A fixed shaft carries a mower wheel with its motor and gears inside. Distances run inward from its outer end, in mm:

A 608 bearing sits at 0 to 7, a gear carrier with a flatted 9.94 mm bore, pressed on, at 8.4 to 12.4, two 6800 bearings at 29 to 39, a motor stator of 15 mm bore at 41 to 53, a wave washer at 60.4 to 61, a 6002 bearing at 61 to 70, and a lip seal for 15 mm at 70.5 to 75.5. A clamp grips a 14 mm diameter from 81 to 119, with a cap that bears from below over 30 mm.

The wheel load is 365 N, anywhere from 2 to 55, and the torque 10 N·m at the clamp and 12.3 N·m at the gear carrier; the wheel must neither turn in the clamp nor pull out. Nine motor wires run from the stator to a 7 mm socket in the inner end. Wet grit reaches the seal. Each mower has four, so 120,000 are needed a year.

Nearly everything here is round and in line, so the shaft is turned from bar and its seats are ground. Stainless 420 resists the wet and can be hardened where the seal runs.

Diameters grow from 8 mm at the outer end to an 18 mm collar, so the parts slide on from outside; the 6002 and the seal go on from the other end. With the load at 2 mm, the outer bearing carries about 375 N. At the end of the 10 mm part that gives 13.3 N·m, or 135 MPa, and about 173 MPa together with the gear carrier's twist. In the clamp, 365 N × 83 mm = 30 N·m on about 217 mm³ gives 140 MPa. Annealed 420 yields at roughly 345.

A flat 30 mm long, 5.5 mm from the axis, lies between two round shoulders. The clamp's cap sits in it and stops both turning and pulling out. The gear carrier is pressed on, 0.04 mm tight: at roughly 300 MPa and a friction of 0.12 it holds about 18 N·m, against 12.3. A second flat only backs this up. Alone, with half its 5.7 mm width bearing over 4 mm, it would see some 760 MPa and be crushed. The wires enter by a 6 mm cross hole in the collar and leave through a 7 mm bore.

The model, in CadQuery:

```python
"""Wheel shaft. z points outward and y up; the outer end lies at z = -15."""

import math
import cadquery as cq

CLAMP_LENGTH = 38
SLIP = 0.01
SHAFT_D, STUB_D, SHAFT_END = 15, 14, -134
SHAFT_FLAT, FLAT_LENGTH = 5.5, 30  # between two shoulders, which key the wheel to its clamp
HUB_WASHER = (15.2, 19, 0.6)
GEAR_Z = -36
GEAR_WIDTH = 8


def tan(angle):
    return math.tan(math.radians(angle))


PLANET_CARRIER = (GEAR_Z + GEAR_WIDTH + 0.6, 4, 28)  # z, thickness, radius
CARRIER_FLAT = 4.1
SHAFT_STEPS = [(8 - 2 * SLIP, -15), (10 - 2 * SLIP, -22), (12, -54), (SHAFT_D, -56), (18, -68), (SHAFT_D - 2 * SLIP, HUB_WASHER[2] - 76), (STUB_D, -95)]
LEAD_BORE, LEAD_Z, CROSS_HOLE = 7, -71.5, 6
FLAT_Z = SHAFT_END + (CLAMP_LENGTH - FLAT_LENGTH) / 2


def shaft_section():
    """From the outer end to the stub's. The seal's lip passes clear of the flat, and a cone leads it onto its track."""
    ends = [z for _, z in SHAFT_STEPS[1:]]
    section = [(0, SHAFT_STEPS[0][1])]
    for (d, z0), z1 in zip(SHAFT_STEPS, ends):
        section += [(d / 2 - 0.4, z0), (d / 2, z0 - 0.4)] if d / 2 > section[-1][0] else [(d / 2, z0)]
        section += [(d / 2, z1 if z1 > ends[-1] else z1 + 2)]
    return [*section, (STUB_D / 2, ends[-1]), (STUB_D / 2, SHAFT_END + 0.5), (STUB_D / 2 - 0.5, SHAFT_END)]


r = LEAD_BORE / 2
shaft = (
    cq.Workplane("XZ")
    .polyline([*shaft_section(), (r, SHAFT_END), (r, LEAD_Z + 3), (0, LEAD_Z + 3 + r * tan(31))])
    .close()
    .revolve(360, (0, 0), (0, 1))
)

wheel_flat = cq.Workplane("XY", origin=(0, -9, FLAT_Z)).box(
    18, 9 - SHAFT_FLAT, FLAT_LENGTH, centered=(True, False, False)
)
carrier_flat = cq.Workplane("XY", origin=(0, -9, PLANET_CARRIER[0])).box(
    18, 9 - CARRIER_FLAT, SHAFT_STEPS[1][1] + 1 - PLANET_CARRIER[0], centered=(True, False, False)
)
cross_hole = cq.Workplane("XZ", origin=(0, 0, LEAD_Z)).circle(CROSS_HOLE / 2).extrude(10)

result = shaft.cut(wheel_flat).cut(carrier_flat).cut(cross_hole)
```
